The pin joins a hydraulic cylinder's rod eye to the arm of a tilting dredge head. Work from the middle of the arm.

Two plates, each 4.76 mm thick, have their outer faces 22 mm to each side. The outboard plate is reamed to 20 mm and the inboard one to 16 mm. Between them sits the rod eye, 33.9 mm wide with a 20.04 mm bronze-bushed bore, which swings about 6° on the pin as the head tilts through 35°. The pin must not turn in the plates or walk out. It goes in from outboard, and an M10 bolt with a 28 mm washer is available inboard.

The cylinder pushes with up to 12.6 kN. Grit and brackish water reach the joint. We need 80 pins a year.

To stop the pin turning, I clamp it to one plate only. It steps from 19.94 down to 15.94 mm, and the M10 bolt pulls the shoulder against the inboard plate. The tip ends 0.5 mm short of that plate's outer face, so the washer bears on the plate. The 29 mm head stands 0.5 mm clear of the outboard plate and doesn't pull the two together.

The weakest shear section is the stepped tip round its thread: 121 mm² carrying 6.3 kN, or 52 MPa. Bending at mid-length is about 93 MPa. Tempered stainless 420 carries both easily, and it is harder than 304 where the eye rubs.

The pin is turned from bar and tapped M10, 17 mm deep. There is a shallow relief under the head.

The model, in build123d:

```python
"""Rod pin."""

from build123d import *

T5 = 4.76
PITCH = {3: 0.5, 5: 0.8, 6: 1, 8: 1.25, 10: 1.5, 12: 1.75}
PIN_THREAD = (10, 17)
ARM_HALF = 22
PIN_D = 20
PIN_TIP = 16  # stepped down, where a pin is clamped in the inner plate
TOP = (Align.CENTER, Align.CENTER, Align.MAX)
Z = Vector(0, 0, 1)


def frame(origin, z_dir, x_dir=None):
    return (Plane(origin, x_dir, z_dir) if x_dir else Plane(origin, z_dir=z_dir)).location


def outline(points, plane=Plane.XY):
    """A closed outline; a third number rounds that corner."""
    with BuildSketch(plane) as sketch:
        Polygon(*[p[:2] for p in points], align=None)
        for x, y, *radius in points:
            if radius and radius[0]:
                fillet(sketch.vertices().sort_by_distance((x, y, 0))[0], radius[0])
    face = sketch.sketch.face()
    return face if face.normal_at().dot(plane.z_dir) > 0 else -face


def half_section(points):
    """Radius and height round a turned piece; a third number chamfers that corner."""
    corners = []
    for before, here, after in zip(points[-1:] + points[:-1], points, points[1:] + points[:1]):
        corner = Vector(here[:2])
        ways = [(Vector(p[:2]) - corner).normalized() * here[2] for p in (before, after)] if len(here) > 2 else [Vector()]
        corners += [tuple(corner + way)[:2] for way in ways]
    return outline(corners, Plane.XZ)


def drilled(d, depth):
    Cylinder(d / 2, depth, align=TOP, mode=Mode.SUBTRACT)


def tapped(d, depth):
    """A blind thread, with the core drilled three pitches further."""
    drilled(d, depth)
    drilled(round(d - PITCH[d], 1), depth + 3 * PITCH[d])


half = ARM_HALF

r, tip_r, tip, head = PIN_D / 2 - 0.03, PIN_TIP / 2 - 0.03, 0.5 - half, half + 0.5
with BuildPart() as piece:
    revolve(half_section([(0, tip), (tip_r, tip, 0.8), (tip_r, T5 - half), (r, T5 - half, 0.3), (r, head - 1.5), (r - 0.3, head - 1.5), (r - 0.3, head), (PIN_D / 2 + 4.5, head), (PIN_D / 2 + 4.5, head + 5, 1), (0, head + 5)]))
    with Locations(frame((0, 0, tip), -Z)):
        tapped(*PIN_THREAD)

result = piece.part
```
